This is the vessel of a reusable 500 mL laboratory bottle for light-sensitive liquids.
- Racks: 86 ±1.5 mm across, rim 176 ±2 mm above the bench. Stable on a 10 degree slope.
- Holds 500 mL, at least 530 to the brim. Readable from 100 to 400 mL in 50s, within 5%.
- Passes at most 10% of light from 290 to 450 nm.
- GL45 neck, DIN 168-1. Caps reach 20.6 mm below the rim.
- The cap's lip, 30.3 mm across, seals in the mouth 1.2 mm below the rim, squeezed 0.15 mm a side. Its seat presses on the rim at 34 mm across with up to 450 N.
- A snap-on pouring ring rests on the rim outside 36 mm. Its socket is 39.3 mm across. Its bead, 38 mm across and 4.3 mm below the rim, must be held 0.35 mm a side open and pulled downward.
- Steam at 121 °C, cold splashes, ethanol, bleach.
- 100,000 a year.

Steam followed by a cold splash points to borosilicate 3.3, whose low expansion keeps the shock stress near 26 MPa for a 100 °C drop. At this volume it is blown in an iron mould, with thread and groove formed in the neck ring, then annealed. An amber stain fired on the outside blocks the light.

The side wall is 4 mm, so the 78 mm bore gives 50 mL every 10.5 mm. Filled to the brim, the bottle holds about 590 mL. Seven enamel lines run from 28 to 91 mm, all on the cylinder; they are drawn as 0.1 mm recesses, but the wall stays whole. The base is raised 1.5 mm in the middle, so it stands on a ring.

The mouth is 30 mm, with its edge rounded 1.2 mm so that the lip meets straight bore just below. Outside, a 10 degree cone opens the ring's bead, a 39 mm crest passes it, and a ramp 30 degrees from the axis pulls it down. The collar starts 21.2 mm below the rim, 0.6 mm lower than the caps reach.

CAD program (CadQuery, mm):

```python
"""Bottle. The graduation faces +x."""

from math import degrees, radians, sin, tan
import cadquery as cq

THREAD_D = 45
BODY_R, RIM_Z = 43, 176
WALL, BASE = 4, 4.5
PUNT, PUNT_R, FOOT_R, PUNT_ROUND = 1.5, 22, 30, 15  # raised base inside the standing ring
HEEL_R, HEEL_Z, HEEL_ROUND, HEEL_BLEND = 40.3, 21, 8, 80
FLOOR_R, FLOOR_ROUND = 37, 6
SHOULDER_Z, SHOULDER_ROUND = 104.5, 24
RIDGE_R, RIDGE_Z, RIDGE_H, RIDGE_ROUND = 39.2, 114.5, 3, 3
CONE = 33  # of the shoulder, from the axis
NECK_R, NECK_ROUND = 21.8, 20
COLLAR_R, COLLAR_Z, COLLAR_H, COLLAR_ROUND = 26, 150, 4.8, 1.5  # COLLAR_R reaches the unrounded corner
BORE_R, BORE_H, MOUTH_ROUND, THROAT_R = 15, 12, 1.2, 17  # GL45 mouth, which widens to the throat
SPIGOT_R, SPIGOT_H, SPIGOT_ROUND = 19.5, 7, 1.5  # carries the pouring ring
LEAD_IN, LEAD_IN_H, CREST_H, RIM_ROUND = 10, 3, 1, 0.5  # cone that spreads the ring's bead
GROOVE, RAMP = 0.7, 30  # the bead pulls on this ramp, at an angle above that of friction
THREAD_LEAD, EDGE = 1.4, 0.4
TICKS, TICK_Z, TICK_STEP = 7, 28, 10.5
LONG_ARC = 42
SHORT_ARC = 22
LINE_W = 0.8
LINE_DEPTH = 0.1  # the lines are white enamel, fired on an unbroken wall, and only drawn as engraved
THREAD_R = THREAD_D / 2
THREAD_FOOT, LEDGE_Z = COLLAR_Z + COLLAR_H, RIM_Z - SPIGOT_H
THREAD_TOP = LEDGE_Z - THREAD_LEAD
RIM_R = SPIGOT_R - LEAD_IN_H * tan(radians(LEAD_IN))
RAMP_Z, RAMP_SLOPE = RIM_Z - LEAD_IN_H - CREST_H, tan(radians(RAMP))
TICK_HEIGHTS = [TICK_Z + k * TICK_STEP for k in range(TICKS)]


def cone_z(r, under=0):
    """Height at which the shoulder's cone, or one that lies so far under it, has the radius r."""
    return RIDGE_Z + (RIDGE_R - r) / tan(radians(CONE)) - under / sin(radians(CONE))


OUTSIDE = [
    (0, PUNT), (PUNT_R, PUNT, PUNT_ROUND), (FOOT_R, 0, PUNT_ROUND),  # base
    (HEEL_R, 0, HEEL_ROUND), (BODY_R, HEEL_Z, HEEL_BLEND), (BODY_R, SHOULDER_Z, SHOULDER_ROUND),  # body
    (RIDGE_R, RIDGE_Z - RIDGE_H, RIDGE_ROUND), (RIDGE_R, RIDGE_Z, RIDGE_ROUND),  # ridge
    (NECK_R, cone_z(NECK_R), NECK_ROUND), (NECK_R, COLLAR_Z, EDGE), (COLLAR_R, COLLAR_Z, COLLAR_ROUND),  # neck, collar
    (THREAD_R, THREAD_FOOT), (THREAD_R, THREAD_TOP), (THREAD_R - THREAD_LEAD, LEDGE_Z, EDGE),  # GL45 neck thread
    (SPIGOT_R - GROOVE, LEDGE_Z, EDGE), (SPIGOT_R - GROOVE, RAMP_Z - GROOVE / RAMP_SLOPE, SPIGOT_ROUND),  # groove
    (SPIGOT_R, RAMP_Z, SPIGOT_ROUND), (SPIGOT_R, RIM_Z - LEAD_IN_H, SPIGOT_ROUND), (RIM_R, RIM_Z, RIM_ROUND)]  # crest, rim
INSIDE = [
    (0, PUNT + BASE), (FLOOR_R, PUNT + BASE, FLOOR_ROUND), (BODY_R - WALL, HEEL_Z, HEEL_BLEND - WALL),  # floor
    (BODY_R - WALL, SHOULDER_Z - WALL / 4, SHOULDER_ROUND - WALL),  # body
    (RIDGE_R - WALL, RIDGE_Z - RIDGE_H - WALL / 4, WALL), (RIDGE_R - WALL, cone_z(RIDGE_R - WALL, WALL), WALL),  # ridge
    (THROAT_R, cone_z(THROAT_R, WALL), NECK_ROUND), (THROAT_R, COLLAR_Z, NECK_ROUND),  # throat
    (BORE_R, RIM_Z - BORE_H, NECK_ROUND), (BORE_R, RIM_Z, MOUTH_ROUND)]  # mouth


def half_section(corners):
    """A closed outline in the XZ plane; a third number rounds that corner."""
    points = [corner[:2] for corner in corners]
    section = cq.Sketch().polygon(points + points[:1])
    for r, z, *radius in corners:
        if radius:
            section = section.reset().vertices(cq.NearestToPointSelector((r, z, 0))).fillet(radius[0])
    return section.reset()


# Ticks, long at the hundreds and short between them, and the upright that joins them: (arc, middle, height)
lines = [(SHORT_ARC if k % 2 else LONG_ARC, z, LINE_W) for k, z in enumerate(TICK_HEIGHTS)]
lines.append((degrees(LINE_W / BODY_R), TICK_HEIGHTS[TICKS // 2], TICK_HEIGHTS[-1] - TICK_Z))

bottle = (
    cq.Workplane("XZ")
    .placeSketch(half_section(OUTSIDE + INSIDE[::-1]))
    .revolve(360, (0, 0, 0), (0, 1, 0))
)
for arc, z, height in lines:
    line = (
        cq.Workplane("XZ")
        .moveTo(BODY_R, z)
        .rect(2 * LINE_DEPTH, height)
        .revolve(arc, (0, 0, 0), (0, 1, 0))
        .rotate((0, 0, 0), (0, 0, 1), -arc / 2)
    )
    bottle = bottle.cut(line)

result = bottle
```
